We need 1,200 a year of the post that holds a battery tray above the top plate of a camera drone.

- The two sheets it joins are each 2 mm thick, and their facing sides are 18 mm apart.
- One M3 screw, 8 mm long, comes through each sheet on the post's axis, so 6 mm of it enters the post.
- Four posts carry a tray with a 0.75 kg pack. In the worst case one post takes it all at full thrust: 25 N, along the post or sideways at its top.
- Outdoors and dry, with vibration from rotors at up to 6,300 rpm.
- Every gram flies, so keep it light.

This is a small round post with a thread in each end, so it is turned from 6061-T6 bar, faced to 18 mm and tapped from both sides.

The ends are 7 mm in diameter, which gives the sheets a proper seat round a 3.4 mm hole. Each end is threaded 7.5 mm deep, 1.5 mm past the screw's tip. The tap drills go 9.5 mm deep and so meet in the middle.

Between the ends the post tapers to a 5 mm waist, which takes off about 0.4 g. The weakest section is where the waist still has thread inside it, 5 mm outside and 3 mm in. A push of 25 N at the top bends it there by 25 × 11.5 = 288 N mm, or about 27 MPa, far below the yield of 6061-T6.

CAD program (FreeCAD, mm):

```python
"""Short standoff."""

import FreeCAD as App
import Part
from FreeCAD import Vector

TAP_DRILL = {2: 1.6, 2.5: 2.05, 3: 2.5, 6: 5}
POST_D = 7
POST_WAIST = 5
POST_END = 3
POST_TAPER = 3.5
SHORT_POST = 18
POST_THREAD = 7.5  # the two drilled holes meet


length = SHORT_POST
size = 3
core = TAP_DRILL[size] / 2

end, waist, neck = POST_D / 2, POST_WAIST / 2, POST_END + POST_TAPER
profile = [
    (size / 2, 0),
    (end, 0),
    (end, POST_END),
    (waist, neck),
    (waist, length - neck),
    (end, length - POST_END),
    (end, length),
    (size / 2, length),
    (size / 2, length - POST_THREAD),
    (core, length - POST_THREAD),
    (core, POST_THREAD),
    (size / 2, POST_THREAD),
]
points = [Vector(x, 0, z) for x, z in profile]
face = Part.Face(Part.makePolygon(points + points[:1]))
post = face.revolve(Vector(0, 0, 0), Vector(0, 0, 1), 360)

result = post
Part.show(result)
```
